This shell closes the inner side of a toy robot's left leg, round a gear case and wheel drive. Datum: the leg's seam; x rearward, y up from the floor, depth inward.

- Outer shell: 4.2 mm posts at x/y -37/11.5 and 26.2/18.6 pass through the gear case's ears and end 3 mm deep. They take 2 mm tapping screws from this side.
- Toe skid: 8.4 mm across, 4 mm wide, at -40/4.2.
- Heel roller: 12 mm across, 4 mm wide, at 27/6.8; its 2 mm pin reaches 4 mm deep.
- Gear case: a round bottom of 9.3 mm radius about 8/12, 6.6 mm deep, close to the floor. Its trough for the motor, 22.6 mm wide and up to 9.6 mm deep, runs from -5.8/23.3 to -32.9/17.1.
- A cover joins above a curve through -48/32, -41/32, -35.5/31.6, -30/28.8, -26/25, -21/20.3, -14/17.3, -4/16.7, 8/18, 17/22.3, 27/27, 38/29.
- The pelvis stands 13.5 mm deep.
- Load: 67 N sideways at the front screw.
- 200,000 a year.

The pull at the front screw should go straight into the gear case, not through a thin wall. Each screw therefore sits in a 6.4 mm tube that ends 3 mm deep, where it bears on the case's ear. The floor under the screw's head is 1.3 mm thick, and 67 N on the ring under a 3.8 mm head is about 9 MPa.

The shell is ABS, injection moulded, with a 1.5 mm wall and a domed side that stays within 13 mm of depth, clear of the pelvis. Screws on this side leave the outer face of the leg clean.

Three openings in the bottom let toe, roller and gear case through. Their edges lean 3 degrees, because the mould's halves shut on each other there. The roller's pin turns in a blind 2.2 mm hole in a small boss, so it needs no separate axle or clip. The upper edge follows the cover's curve with a 0.06 mm setback, and leans 3 degrees as well.

The model, in CadQuery:

```python
"""Left pod inner. X points rearward, Y up from the floor and Z outward from the seam, so this half lies at negative Z."""

import math
import cadquery as cq

WALL = 1.5
CORE_DRAFT = 0.7  # posts, ribs and cored holes
SHUT_OFF = 3  # the edges of openings at which the mould's halves shut on each other
CLEAR_D, HEAD_BORE_D = 2.3, 4.4  # for 2 mm tapping screws
POST_D, TUBE_D, SEAT = 4.2, 6.4, 1.3  # screw post, the tube that meets it, the floor under the head
PLAY = 0.15
POD_RIM = [  # the seam's spline: along, up, fullness
    (-30, 2.5, 3.4), (-15, 2.5, 3.1), (5, 3, 2.6), (20, 3.5, 2.5), (32, 5.5, 2.6),
    (35, 15, 2.7), (28.5, 27.5, 2.9), (16, 38, 3), (2, 46.5, 3.1), (-13.5, 49.5, 3.2),
    (-27.5, 45, 3.3), (-36, 33, 3.4), (-42, 23, 3.5), (-44.5, 11, 3.6), (-40.5, 3, 3.6)]
POD_CROWN = ((-6, 24), (35, 21), 13)  # crest, oval, height
COVER_EDGE = [  # where the orange cover meets the white shell
    (-48, 32), (-41, 32), (-35.5, 31.6), (-30, 28.8), (-26, 25), (-21, 20.3), (-14, 17.3), (-4, 16.7), (8, 18), (17, 22.3), (27, 27), (38, 29)]
COVER_LEAN = 3  # degrees: draft of that edge
TOE_SCREW, HEEL_SCREW = (-37, 11.5), (26.2, 18.6)
TOE_AT, TOE_D, TOE_W = (-40, 4.2), 8.4, 4
ROLLER_AT, ROLLER_D, ROLLER_W, ROLLER_PIN_D, ROLLER_L = (27, 6.8), 12, 4, 2, 8  # 0.8 off the floor, so that it never lifts the wheel
CASE_Z = -1  # the gear case's seam and the motor's axis, from the pod's seam
MODULE = 0.5
SHIFT = 0.4
AXLE_TEETH = 30
AXLE_AT = (8, 12)
CASE_ROOM, CASE_WALL = 4.45, 1.1
EAR_T = 2
POST_END = CASE_Z - EAR_T  # the pod's posts pass through the gear case's ears
SEAM_GAP = 0.06


def slope(angle):
    return math.tan(math.radians(angle))


def peg(at, z0, z1, d, draft=CORE_DRAFT):
    """A pin or hole that is d across at z0, and widens by its draft toward z1."""
    length = abs(z1 - z0)
    way = cq.Vector(0, 0, math.copysign(1, z1 - z0))
    return cq.Solid.makeCone(d / 2, d / 2 + length * slope(draft), length, cq.Vector(*at, z0), way)


def on_spline(controls, u):
    k, t = math.floor(u), u % 1
    weights = ((1 - t) ** 3, 3 * t**3 - 6 * t**2 + 4, -3 * t**3 + 3 * t**2 + 3 * t + 1, t**3)
    return [sum(w * controls[(k + i - 1) % len(controls)][c] for i, w in enumerate(weights)) / 6 for c in range(3)]


def dome(rim, crest, oval, height, grow, side):
    """One sculpted half, lofted from its seam up to its crest through sections that shrink and turn into an oval.
    rim: the seam's spline controls (x, y, fullness), anticlockwise; fullness 2 is elliptic, 4 nearly square.
    grow: offset of the whole surface; side: 1 or -1, the side of the seam on which it lies."""
    mean = sum(p[2] for p in rim) / len(rim)

    def spot(u, t):
        x, y, n = on_spline(rim, u)
        reach = cq.Vector(x - crest[0], y - crest[1], 0)
        way, n = reach.normalized(), mean + (n - mean) * math.cos(t)
        near = 1 / math.hypot(way.x / oval[0], way.y / oval[1])
        out, up = (v * (abs(math.cos(t)) ** n + abs(math.sin(t)) ** n) ** (-1 / n) for v in (math.cos(t), math.sin(t)))
        return cq.Vector(*crest, height * up) + way * (out * (near + (reach.Length - near) * out - height * up * slope(1.5)))

    sections, count = [], 3 * len(rim)
    for angle in (0, 7, 15, 23, 31, 38, 45, 52, 59, 67, 75, 83, 89):
        points, t = [], math.radians(angle)
        for u in (k / 3 for k in range(count)):
            normal = (spot(u + 0.001, t) - spot(u - 0.001, t)).cross(spot(u, t + 0.001) - spot(u, t - 0.001)).normalized()
            p = spot(u, t) + normal * grow
            points.append(cq.Vector(p.x, p.y, side * {0: 0, 89: height + grow}.get(angle, p.z)))
        edge = cq.Edge.makeSpline(points, periodic=True, parameters=list(range(count + 1)))
        sections.append(cq.Wire.assembleEdges([edge]))
    return cq.Solid.makeLoft(sections)


def pod_body(grow=0.0):
    """The inner half of the left pod."""
    return cq.Workplane(obj=dome(POD_RIM, *POD_CROWN, grow, -1))


def above_cover_edge(lift):
    edge = (
        cq.Workplane("XY", origin=(0, 0, 1))
        .spline([(x, y + lift) for x, y in COVER_EDGE])
        .lineTo(COVER_EDGE[-1][0], 60)
        .lineTo(COVER_EDGE[0][0], 60)
        .close()
        .val()
    )
    return cq.Solid.extrudeLinear(edge, [], cq.Vector(0, -20 * slope(COVER_LEAN), -20))


def floor_openings():
    """Where toe, roller and gear case come through the pod's floor."""
    wide, deep = gear_tip(AXLE_TEETH) * 2 + 4.2, CASE_Z - CASE_ROOM - CASE_WALL - 0.3
    return [peg(TOE_AT, -(TOE_W / 2 + PLAY), 1, TOE_D + 2 * PLAY, SHUT_OFF),
            peg(ROLLER_AT, -(ROLLER_W / 2 + 0.4), 1, ROLLER_D + 1, SHUT_OFF),
            peg(AXLE_AT, deep, 1, wide, SHUT_OFF)]


def pod_shell():
    """The white inner half of the left pod, with the screw tubes."""
    screws = [TOE_SCREW, HEEL_SCREW]

    room = pod_body(-WALL)
    for at in screws:
        room = room.cut(peg(at, POST_END, -20, TUBE_D))
    room = room.cut(peg(ROLLER_AT, -1, -20, POST_D))

    top = -(ROLLER_L / 2 + 1.3)
    roller_boss = (
        cq.Workplane("XZ", origin=(*ROLLER_AT, 0))
        .polyline([(0, -1), (POST_D / 2 + 0.2, -1), (POST_D / 2 + 0.1, top), (0, top)])
        .close()
        .revolve(360, (0, 0, 0), (0, 1, 0))
        .faces("<Z")
        .edges()
        .fillet(1)
    )

    shell = pod_body().union(roller_boss).cut(room).cut(above_cover_edge(-SEAM_GAP))
    for opening in floor_openings():
        shell = shell.cut(opening)
    shell = shell.cut(peg(ROLLER_AT, -(ROLLER_L / 2 + 0.3), -1, ROLLER_PIN_D + 0.2))

    # Counterbore and clearance hole of each screw tube
    for at in screws:
        shell = shell.cut(peg(at, POST_END - SEAT, POST_END - 45, HEAD_BORE_D))
    clearance = (
        cq.Workplane("XY", origin=(0, 0, POST_END + 1))
        .pushPoints(screws)
        .circle(CLEAR_D / 2)
        .extrude(-(1 + 2 * SEAT))
    )
    return shell.cut(clearance)


def gear_tip(teeth):
    """Tip radius of a wheel, which is shifted in."""
    return MODULE * (teeth / 2 + 1 - SHIFT)


result = pod_shell()
```
